A hand-turned shaft must drive a small gear wheel by one tooth a turn, and the wheel must never drive it back. This part sits on the shaft and does that. x = 0 is on the shaft, over the wheel's axis. When the shaft is turned clockwise, seen from the right, the wheel's teeth under it must move to the right, toward +x.

The wheel is acetal with 36 straight teeth, module 0.4, 20° pressure angle. Its teeth are 0.53 thick at the 7.2 pitch radius. Its axis lies 9.8 from the shaft's, at 90°.

The shaft is 2.5 mm steel wire, with a knurl 2.58 across from x = 0 to 7. It is pushed in from the right after this part is in place. Bearing posts face the part at x = ±8.5. It must also stop the shaft from being drawn out to the right.

Thrust from the wheel reaches 5 N. Greased once. 50,000 a year.

Nylon (PA6) runs well on an acetal wheel and can be moulded with its thread finished. The mould parts along the axis, and a slide cores the bore.

One tooth a turn means a single start with a lead of 1.257, and the way the wheel must turn means a right-hand thread. On a 6 mm outside diameter the pitch diameter is 5.2, so the lead angle is 4.4° and friction above about 0.07 locks the wheel. The thread is 7 long, because the wheel's tip circle cuts the worm's surface over a chord of 6.8. Its grooves are 0.71 wide at the pitch line, which gives the teeth 0.19 of play.

The bore is 2.43 without draft, so it grips the wire and the knurl bites in. A countersink at the right end leads the wire in. From the thread a 4 mm neck runs to a 6 mm collar that ends at x = 8.3. It meets the right post after 0.2 mm and keeps the shaft in.

CAD program (build123d, mm):

```python
"""Worm. Its axis is z here, which is the brief's x, with the same origin and sense."""

from math import pi, radians, tan
from build123d import *

MODULE = 0.4
GEAR_TEETH = 36
PRESSURE = radians(20)
WORM_D, WORM_L, WORM_CHAMFER, GROOVE_TIP, NECK_D, COLLAR_T = 6, 7, 0.8, 0.35, 4, 1
WORM_BORE = 2.43
LEAD_IN = 0.2
LEAD, GEAR_R, GROOVE_DEPTH = pi * MODULE, MODULE * GEAR_TEETH / 2, 2.25 * MODULE
WALL = 2.5
DRAFT = 1
DRUM_Z = 9.2
SHAFT_Z = DRUM_Z + GEAR_R + WORM_D / 2 - MODULE
POST_X = 10
POST_T = 3.6
CRANK_PLAY = 0.2
LEAN = tan(radians(DRAFT))
WIRE_D = 2.5
POST_FACE = POST_T / 2 - (SHAFT_Z - WALL) * LEAN
COLLAR_X = round(POST_X - POST_FACE - CRANK_PLAY, 1)
STANDING = (Align.CENTER, Align.CENTER, Align.MIN)
HANGING = (Align.CENTER, Align.CENTER, Align.MAX)

root_r, turns = WORM_D / 2 - GROOVE_DEPTH, round(WORM_L / LEAD) + 2
reach = GROOVE_DEPTH + 0.1
mouth = GROOVE_TIP / 2 + reach * tan(PRESSURE)
with BuildPart() as groove:
    with BuildLine():
        Helix(LEAD, LEAD, root_r)
    with BuildSketch(Plane.XZ), Locations((root_r, 0)):
        Polygon((0, -GROOVE_TIP / 2), (reach, -mouth), (reach, mouth), (0, GROOVE_TIP / 2), align=None)
    sweep(is_frenet=True)
with BuildPart() as worm:
    Cylinder(WORM_D / 2, WORM_L, rotation=(0, 0, 90))
    chamfer(worm.edges().filter_by(GeomType.CIRCLE), WORM_CHAMFER)
    for turn in range(turns):
        with Locations((0, 0, (turn - turns // 2) * LEAD)):
            add(groove.part, mode=Mode.SUBTRACT)
    Cylinder(NECK_D / 2, COLLAR_X, align=STANDING)
    with Locations((0, 0, COLLAR_X)):  # the collar lies by the right post, and keeps the crank in
        Cylinder(WORM_D / 2, COLLAR_T, align=HANGING)
        fillet(worm.edges(Select.LAST).filter_by(GeomType.CIRCLE).sort_by(SortBy.RADIUS)[0], COLLAR_T / 2)
        CounterSinkHole(WORM_BORE / 2, WIRE_D / 2 + LEAD_IN)

result = worm.part
```
